**Purpose:** holds the wound stator and the brake of a wheel-hub motor on a fixed axle.

**Datum:** the stator's inboard end face on the axle's centreline; z runs outboard.
- Stator: bore 100 mm, from z = 0 to 28, bonded in place.
- Axle: seat 21.96 mm from z = 14 to 32, beside a 30 mm collar that ends at z = 14. Key 6 × 6 × 14 mm centred at z = 23, standing 2.5 mm out of the seat.
- Brake: 90 mm outside, 36 mm bore, from z = 22 to 38. Three M4 threads on a 76 mm circle face inboard; its lead leaves inboard too.
- A 55 mm bearing boss turns about the axle up to z = 2.
- Sensor spacers on the stator's end leave a radius of 52 mm free below z = 0.

**Load:** 35 N m peak from the stator, or 12 N m from the brake, both ways.

**Conditions:** closed hub, warm from the windings. 96 a year.

Stator, brake and axle share one centreline, so I turn the carrier from 6061-T6. Aluminium also leads the windings' heat to the axle.

It is a cup. A rim 3.5 mm thick fits the stator's bore over 22 mm of its length, and a 103 mm lip at the end stops the stack while clearing the sensor spacers by 0.5 mm. The rim ends at z = 22, where the brake moves into the same bore; that keeps the hub short. The cup opens inboard, so the turning bearing boss has room.

An 8 mm web joins rim and hub. Its outboard face seats the brake, and the hub, 35.96 mm across, centres it. Three 4.5 mm holes pass the brake's screws, and six 14 mm windows let its lead through.

A broached keyway takes the torque: 35 N m at 11 mm is 3,180 N, or 159 MPa on the key's 8 mm straight flank, 2.5 mm high. Bonding to the axle relieves it further.

The part in build123d (millimetres):

```python
"""Stator carrier. Its hub centres the brake. z runs outboard as in the brief, but z = 0 here is the brief's z = 12."""

import math
from collections import namedtuple
from types import SimpleNamespace as Sizes
from build123d import *

SLIP = 0.04
LEAD_IN = 0.5
CLEAR = {2: 2.4, 2.5: 2.9, 3: 3.4, 4: 4.5, 5: 5.5, 6: 6.6, 8: 9}
STACK_Z = (-12, 16)
STATOR_BORE = 100
CARRIER_BORE = 22
CARRIER_Z = (2, 20)
HUB_BRAKE = Sizes(d=90, bore=36, z=(10, 26), circle=76, armature=88, armature_t=3.7, armature_circle=64)
UP = (0, 0, 1)
Bore = namedtuple("Bore", "at along d depth through thread thread_depth sink ream pitch", defaults=(True, 0, 0, 0, False, 0))


def clear(at, along, m, depth, sunk=False):
    """A clearance hole for a screw of size m."""
    return Bore(Vector(at), Vector(along), CLEAR[m], depth, sink=round(2.24 * m + 0.4, 1) if sunk else 0)


def plain(at, along, d, depth, **more):
    return Bore(Vector(at), Vector(along), d, depth, **more)


def circle(d, count, z=0, start=0):
    return [Vector(d / 2, 0, z).rotate(Axis.Z, start + 360 * k / count) for k in range(count)]


def outline(points, radius=0, plane=Plane.XY):
    """A face through the points; a third number rounds that corner."""
    face = Face(Wire.make_polygon([Vector(p[0], p[1]) for p in points]))
    for p in points:
        if r := p[2] if len(p) > 2 else radius:
            face = face.fillet_2d(r, [face.vertices().sort_by_distance((p[0], p[1], 0))[0]])
    return plane * face


def section(*points, edge=LEAD_IN):
    """Half the section of a round piece from (diameter, z) points; square outer corners get a lead-in."""
    ps = [Vector(d / 2, z) for d, z in points]
    turn = math.copysign(1, sum(a.cross(b).Z for a, b in zip(ps, ps[1:] + ps[:1])))
    out = []
    for a, p, b in zip(ps[-1:] + ps, ps, ps[1:] + ps[:1]):
        c = min(edge, (a - p).length / 2.5, (b - p).length / 2.5)
        square = abs((p - a).dot(b - p)) < 1e-6 and (p - a).cross(b - p).Z * turn > 0
        out += [p + (a - p).normalized() * c, p + (b - p).normalized() * c] if square and p.X and c >= 0.15 else [p]
    return outline([(p.X, p.Y) for p in out], plane=Plane.XZ)


def steps(z, *runs):
    """The points of a stepped diameter that starts at z; each run is (diameter, the z where it ends)."""
    return [p for (d, end), start in zip(runs, [z] + [r[1] for r in runs]) for p in ((d, start), (d, end))]


def turn(outside, inside=None, edge=LEAD_IN):
    """Revolves what lies between two lines of (diameter, z) points."""
    revolve(section(*outside, *(inside or [(0, outside[0][1]), (0, outside[-1][1])])[::-1], edge=edge), Axis.Z)


def drill(holes):
    """Cuts the holes, with their threads at the major diameter, drill points and countersinks."""
    tools = []
    for h in holes:
        wall = [(h.sink + 1, -0.5), (h.thread or h.d, (h.sink - (h.thread or h.d)) / 2)] if h.sink else [(h.thread or h.d, 0)]
        if h.through:
            wall += [(h.thread or h.d, h.depth), (0, h.depth)]
        else:
            wall += [(h.thread, h.thread_depth), (h.d, h.thread_depth)] if h.thread else []
            wall += [(h.d, h.depth), (0, h.depth + 0.3 * h.d)]
        tools.append(Plane(h.at, z_dir=h.along) * Solid.revolve(section((0, wall[0][1]), *wall, edge=0), 360, Axis.Z))
    add(tools, mode=Mode.SUBTRACT)


def block(x, y, z, mode=Mode.ADD):
    """A box between the limits given for each axis."""
    add(Solid.make_box(x[1] - x[0], y[1] - y[0], z[1] - z[0], Plane((x[0], y[0], z[0]))), mode=mode)


CARRIER_KEY = (6, 14)
CARRIER_KEYWAY = (CARRIER_KEY[0], CARRIER_BORE / 2 + 2.8)
CARRIER_WEB, CARRIER_WINDOW = HUB_BRAKE.z[0] - CARRIER_Z[0], (56, 14)


def carrier_holes():
    return dict(windows=[plain(p, UP, CARRIER_WINDOW[1], CARRIER_WEB) for p in circle(CARRIER_WINDOW[0], 6, CARRIER_Z[0], 30)],
                brake=[clear(p, UP, 4, CARRIER_WEB) for p in circle(HUB_BRAKE.circle, 3, CARRIER_Z[0], 60)])


rim = STACK_Z[0] - 2
with BuildPart() as part:
    turn(steps(rim, (STATOR_BORE + 3, STACK_Z[0]), (STATOR_BORE - SLIP, HUB_BRAKE.z[0]), (HUB_BRAKE.bore - SLIP, CARRIER_Z[1])), steps(rim, (STATOR_BORE - 7, CARRIER_Z[0]), (CARRIER_BORE, CARRIER_Z[1])))
    block((0, CARRIER_KEYWAY[1]), (-CARRIER_KEYWAY[0] / 2, CARRIER_KEYWAY[0] / 2), CARRIER_Z, Mode.SUBTRACT)
    drill(sum(carrier_holes().values(), []))

result = part.part
```
